Water spilled over a shaken bath runs round the edge of its tray and creeps along the underside. Below is a deck with a large opening to the drive. I want a piece under the tray that makes this water fall before it gets there.

The tray is 426 x 380 mm, with corners cut by 23 mm. The deck's opening is ringed by a 4 mm bar, centred on 374 x 362 mm, whose top is 11 mm below the tray. The tray moves 5 mm each way from the ring's centre and must never touch it.

Eight M5 screws come up through your part and the tray into the corner posts, at (±177,±169) and (±193,±153) from the tray's centre. Nothing may hang below the part. The water can reach 80 °C. One per machine, 200 a year.

The part is a flat frame: creeping water meets its outer side and runs down to the lower edge. That alone is not enough. This edge is as square as the tray's, so the water could round it too and creep on inward along a flat underside. So a drip groove is milled into the underside all round, 4 mm wide and 2 mm deep, starting 2 mm in from the outer edge. That leaves 1.4 mm between the groove and the nearest countersinks. Laser-cut 5052 sheet stands warm water, and paint protects it further.

The frame is 4.76 mm thick. That takes the M5 countersinks, 2.85 mm deep, with metal left under them, so the heads lie flush. It also leaves 6.2 mm of air above the ring bar.

Outside it measures 412 x 380 mm: set in by 7 mm under the tray's edge at the sides, and flush with it at front and back. At the sides it stays at least 12 mm outside the bar through the whole orbit. At front and back the margin is thin: set in by 4 mm there, to 372 mm, its edge would come to 181 mm from the middle at the end of the stroke, right over the bar, which spans 179 to 183. A drop there could land on the bar and run inward. At 380 mm its edge stays at least 185 mm from the middle, 2 mm outside the bar. That alone is not enough: drops hang from the 2 mm lip outside the groove, whose inner rim comes right over the bar's outer face, and a drop is about 5 mm wide. So I ask the ring's designer to draw it in, from 362 to 350 mm from front to back. Its outer face then lies at 177 mm, 6 mm inside the lip, and the bar still stands clear of the deck's 320 mm opening. The splash mat inside the ring must shrink by the same 12 mm. Until the ring is drawn in, a drop at front or back may still land on the bar and run inward.

The 364 x 332 mm opening saves moving weight. Its corners are cut by 24 mm, which leaves metal round the eight screws.

CAD program (FreeCAD, mm):

```python
"""Drip skirt."""

import math

import FreeCAD as App
import Part
from FreeCAD import Vector

CLEAR = {3: 3.4, 4: 4.5, 5: 5.5, 6: 6.6, 8: 9}
SINK = {3: 6.8, 4: 9, 5: 11.2, 6: 13.5}


def grid(xs, ys):
    return [(x, y) for y in ys for x in xs]


def both(v):
    return -v, v


TRAY_D = 380
DRIP_T = 4.76
GROOVE_LIP, GROOVE_W, GROOVE_DEPTH = 2, 4, 2  # drip groove in the underside, and the lip outside it
FRAME_W = 408
FRAME_D = 360
POST_HOLES = [(27, 11), (11, 27)]
POST_BOLTS = [p for u, v in POST_HOLES for p in grid(both(FRAME_W / 2 - u), both(FRAME_D / 2 - v))]


def sunk(d, depth, at):
    """Clearance holes, countersunk for ISO 10642."""
    sink = (SINK[d] - CLEAR[d]) / 2
    holes = []
    for x, y in at:
        head = Part.makeCone(SINK[d] / 2, CLEAR[d] / 2, sink, Vector(x, y, 0))
        shank = Part.makeCylinder(CLEAR[d] / 2, depth - sink, Vector(x, y, sink))
        holes.append(head.fuse(shank))
    return holes


def octagon(w, d, bevel):
    x, y = w / 2, d / 2
    points = [(x, bevel - y), (x, y - bevel), (x - bevel, y), (bevel - x, y),
              (-x, y - bevel), (-x, bevel - y), (bevel - x, -y), (x - bevel, -y)]
    return Part.Face(Part.makePolygon([Vector(u, v, 0) for u, v in points + points[:1]]))


def outer_edge(inset=0):
    """The frame's outline, drawn in evenly all round."""
    return octagon(FRAME_W + 4 - 2 * inset, TRAY_D - 2 * inset, 21 - (2 - math.hypot(1, 1)) * inset)


skirt = outer_edge().extrude(Vector(0, 0, DRIP_T))

groove = outer_edge(GROOVE_LIP).extrude(Vector(0, 0, GROOVE_DEPTH))
corners = [e for e in groove.Edges if e.BoundBox.ZLength > GROOVE_DEPTH / 2]
groove = groove.makeFillet(GROOVE_W / 2, corners)  # the cutter's radius
groove = groove.cut(outer_edge(GROOVE_LIP + GROOVE_W).extrude(Vector(0, 0, GROOVE_DEPTH)))
skirt = skirt.cut(groove)

skirt = skirt.cut(octagon(FRAME_W - 44, FRAME_D - 28, 24).extrude(Vector(0, 0, DRIP_T)))
skirt = skirt.cut(sunk(5, DRIP_T, POST_BOLTS))

result = skirt
Part.show(result)
```
